When a drill reaches its set depth, a cam must disengage the feed through this small rocking shaft. It turns in a plain 12 mm bore, 26 mm long, through a flange; positions are from the flange's rear face. At 37 mm behind, a 6 mm cross pin pushes a rod whose axis is 22 mm to the side, by 4 mm and with 300 N. At 29.2 mm in front, a second 6 mm pin feels the cam. Seen from the front, counterclockwise from the rod's side, the pins point to -5° and 242° at rest. A rotating dial closes the space 36 mm in front. The shaft must not wander lengthwise. Oil mist, a few trips an hour, 120 a year.

Moving the rod 4 mm at a 22 mm arm takes a swing of 10.4°, with 300 N x 22 mm = 6.6 N m. I turn the shaft from C45 bar and ream two holes that grip the pins.

Behind the flange it is 18 mm thick, which leaves 6 mm beside the lifting pin. From there it steps to 11.95 mm to run in the bore. The step stands 0.1 mm off the flange's rear face, and the front pin 0.2 mm off its front face. Between them they hold the shaft within 0.3 mm lengthwise, with no circlip or collar.

That also sets the order: the rear pin is pressed in first, the shaft enters from behind, and the front pin follows. The front hole leaves 3 mm of steel on each side, and the torque there makes about 34 MPa. The shaft ends 35.5 mm in front, half a millimetre short of the dial.

The model, in FreeCAD:

```python
"""Trip shaft. z points to the front, and the flange's rear face is at z = 314."""

import math
import FreeCAD as App
import Part
from FreeCAD import Vector

RUN = 0.05
SNUG = 0.012
FEED_AXIS = (-26, -159)
WORM_MODULE = 2.5
WORM_D = 35
WHEEL_TEETH = 62
WORM_CENTRES = (WORM_MODULE * WHEEL_TEETH + WORM_D) / 2
WORM = (FEED_AXIS[0] + WORM_CENTRES, -240)
ENGAGE_LIFT = 4
TRIP_AT = (73, 0)
TRIP_REACH = WORM[0] - FEED_AXIS[0] - TRIP_AT[0]
TRIP_SWING = 2 * math.degrees(math.atan(ENGAGE_LIFT / 2 / TRIP_REACH))
TRIP_ARMS = {"lifter": (-TRIP_SWING / 2, 3.5, 277), "feeler": (242, 8, 343.2)}  # two cross pins: angle, offset and z


def stepped(start, *steps, lead=0.5):
    """A shaft from (diameter, end) steps, with a lead-in at both ends."""
    cylinders, z = [], start
    for d, end in steps:
        cylinders.append(Part.makeCylinder(d / 2, end - z, Vector(0, 0, z)))
        z = end
    body = cylinders[0].multiFuse(cylinders[1:]).removeSplitter()
    ends = [e for e in body.Edges if min(abs(e.CenterOfMass.z - start), abs(e.CenterOfMass.z - z)) < 0.001]
    return body.makeChamfer(lead, ends)


def trip_arm(name):
    """The bore for a cross pin, along its arm."""
    angle, offset, z = TRIP_ARMS[name]
    outward = App.Rotation(Vector(0, 0, 1), angle).multVec(Vector(1, 0, 0))
    return Part.makeCylinder((6 - SNUG) / 2, 30, Vector(0, 0, z) + outward * (offset - 20), outward)


shaft = stepped(269, (18, 313.9), (12 - RUN, 349.5))
for name in TRIP_ARMS:
    shaft = shaft.cut(trip_arm(name))

result = shaft
Part.show(result)
```
